On top of a drone motor's fan, twelve air passages between radii 20 and 41 mm are open upward and need a lid, so that the air leaves at the rim. Take z = 0 at the fan's top face, which is flat to radius 34 mm and then falls 1.2 mm by radius 42. The uppermost rim outlet has its lower edge at z = −2.3 and should open about 1 mm. A propeller hub is clamped down on the lid by four M3 screws at (±10.5, ±12). A 9.98 mm spigot passes up the middle to z = 4.5 and must still enter the hub by 3 mm. The clamped joint passes 5.35 N m and 147 N of lift, in rain and spray. The quantity is 30,000 a year.

The lid sits inside a clamped joint, so it must be flat, even in thickness and hard enough not to creep. Sheet aluminium 5052-H32 does that and resists spray; it is anodised.

At 1 mm thick it leaves the spigot 3.5 mm in the hub. A 2 mm sheet would leave 2.5 mm, too little.

One stroke blanks the disc and pierces it, and a second presses the rim to a shallow cone. The cone follows the fan's fall of 1.2 mm between radii 34 and 42. The rim's underside thus ends at z = −1.2 and leaves a 1.1 mm outlet; a flat disc would leave 2.3 mm.

The centre hole is 10.2 mm and the screw holes 3.4 mm. Both clear their neighbours, so the spigot alone centres the hub.

CAD program (OpenSCAD, mm):

```openscad
// Rotor cover.

$fn = 96;

CLEAR_3 = 3.4;  // clearance hole, M3
CAP_R = 42;
CAP_FLAT_R = 34;
CAP_DROP = 1.2;
LID_SHEET = 1;
SPIGOT_D = 10;
COVER_HOLE_D = SPIGOT_D + 0.2;
HUB_SCREWS = [for (x = [-10.5, 10.5], y = [-12, 12]) [x, y]];
eps = 0.1;

// A through hole in the flat of the cover.
module hole(d) {
    translate([0, 0, -eps])
        cylinder(d = d, h = LID_SHEET + 2 * eps);
}

module cover() {
    difference() {
        // half section as (radius, z)
        rotate_extrude($fn = 192)
            polygon([
                [0, 0],
                [CAP_FLAT_R, 0],
                [CAP_R, -CAP_DROP],
                [CAP_R, LID_SHEET - CAP_DROP],
                [CAP_FLAT_R, LID_SHEET],
                [0, LID_SHEET]
            ]);
        hole(COVER_HOLE_D);
        for (p = HUB_SCREWS)
            translate(p) hole(CLEAR_3);
    }
}

cover();
```
